A shutter covers live contacts when a circuit breaker is drawn forward. Two of these parts, one on each side, hold it up while the breaker is connected. Datum: the lever's pivot.

- Pivot journal: 9.95 mm in diameter, 3.2 mm long.
- The shutter's ear is 2 mm thick, 38.9 to 40.9 mm behind the pivot. Its underside is 20 mm above the pivot when open and must sink 32 mm.
- The breaker's side plate works the lever through an 8 mm pin with a 6.05 mm spigot, which is pressed into the lever. The plate's level top edge is 6.8 mm below the pivot and ends, rounded to 1.5 mm, in a vertical edge, 42.3 mm behind the pivot when connected.
- The shutter must stay fully open for the first 20 mm of the breaker's travel and be shut by 34 mm.
- Springs and weight load each lever with an estimated 7 N when open.
- 6,000 a year; indoors, greased.

32 mm of shutter movement has to come from a short movement of the breaker. A two-armed lever does that, laser-cut from 3 mm DC01 to fit the 3.2 mm journal, then reamed and zinc-plated.

The long arm is 42 mm and swings 22.4° above and below level: 2 x 42 x sin 22.4° = 32 mm. Because the swing is even, the tip shifts only 3 mm lengthwise and its 4 mm radius stays under the ear. The arm dips behind the tip, so the ear touches only the round tip and, when nearly shut, up to 1.5 mm of the straight edge behind it, which alters its height by less than 0.1 mm.

The pin's arm is 21 mm long and set 30° lower. When open, the pin rests on the plate's edge 20.8 mm behind the pivot, so the plate can withdraw 20 mm before the pin reaches its rounded corner and starts to fall. The pin then drops 14 mm while moving 8 mm forward, and the shutter is down at 33.5 mm.

The load decides little: 7 N x 42 / 21 is about 14 N at the pin. The eyes keep about 4 mm of steel round their holes.

The part in OpenSCAD (millimetres):

```openscad
// Shutter lever.

$fn = 96;

PLATE_T = 3;  // thickness of the lever's sheet
LIFTER_ARM = 42;
LIFTER_CRANK = 21;
LIFTER_BEND = 30;
PIVOT_D = 10.1;
PIN_D = 6;

O = [0, 0];
pin = LIFTER_CRANK * [cos(LIFTER_BEND), -sin(LIFTER_BEND)];

module disc(d, centre = O) {
    translate(centre) circle(d = d);
}

// The outline of a lever: eyes [centre, radius] in a row, each joined to the next by tangents.
module web(eyes) {
    for (i = [0 : len(eyes) - 2])
        hull() {
            disc(2 * eyes[i][1], eyes[i][0]);
            disc(2 * eyes[i + 1][1], eyes[i + 1][0]);
        }
}

module shutter_lever() {
    rotate([90, 0, 90])
        linear_extrude(height = PLATE_T, center = true)
            difference() {
                web([[pin, 7], [O, 9], [[LIFTER_ARM - 14, -3], 3], [[LIFTER_ARM, 0], 4]]);
                disc(PIVOT_D);
                disc(PIN_D, pin);
            }
}

shutter_lever();
```
